In a sealed spray pump the motor drives the impeller by magnets, through the wall of a fixed cup. This part carries the outer magnet ring, 33.94 mm outside, 26.4 mm inside and 10 mm long, on the motor's shaft. From the cup's flange outward, the ring occupies 1.5 to 11.5 mm, and the cup's dome, 25.4 mm across, ends at 18 mm. The 5 mm shaft, with a flat 2.1 mm from its axis, begins at 19.5 mm and has a 6 mm shoulder at 30.5 mm. The housing round it tapers from 41.5 mm, and a hole for a hex key opens at 26.5 mm. The motor gives up to 0.12 N m at 12,000 rpm; the space is dry. We need 40,000 a year.

At 12,000 rpm the magnet ring must run true to the shaft. I turn the bell from 6061-T6 bar and cut the magnet's seat and the shaft's bore in one chucking, so no second clamping puts them out of line.

The bell is 37.6 mm outside and leaves at least 1.5 mm to the housing. The ring is glued into a 34 mm seat, with 0.03 mm all round for the glue, against a shoulder at 11.5 mm, which fixes its place along the axis. Behind it the bore narrows to 32 mm, and the 2.5 mm web starts 1.5 mm beyond the dome.

A 14 mm boss stands on the web and stops on the shaft's shoulder, so nobody has to set the depth. An M3 set screw on the flat, in line with the key hole, carries the torque. Its flat tip, 2 mm across, presses square on the shaft's flat, so its lever is 1 mm at most: 0.12 N m takes 120 N. Tightened to 0.5 N m, the screw presses with about 800 N. It can be loosened without taking the motor off its housing.

The part in CadQuery (millimetres):

```python
"""Drive bell. z runs outward, toward the motor; the outer face of the cup's flange, from which the brief measures, is at z = 32.5."""

import cadquery as cq

SMALL_SHAFT_D = 5
BELL_SCREW_Z = 59

DRIVE_BELL = [(17, 34), (18.8, 34), (18.8, 54.5), (7, 54.5), (7, 63), (SMALL_SHAFT_D / 2, 63), (SMALL_SHAFT_D / 2, 52), (16, 52), (16, 44), (17, 44)]
BELL_SCREW_BORE = cq.Workplane("YZ", origin=(7, 0, BELL_SCREW_Z)).circle(3 / 2).extrude(-5.5)

bell = (
    cq.Workplane("XZ")
    .polyline(DRIVE_BELL)
    .close()
    .revolve(360, (0, 0, 0), (0, 1, 0))
    .cut(BELL_SCREW_BORE)
)

result = bell
```
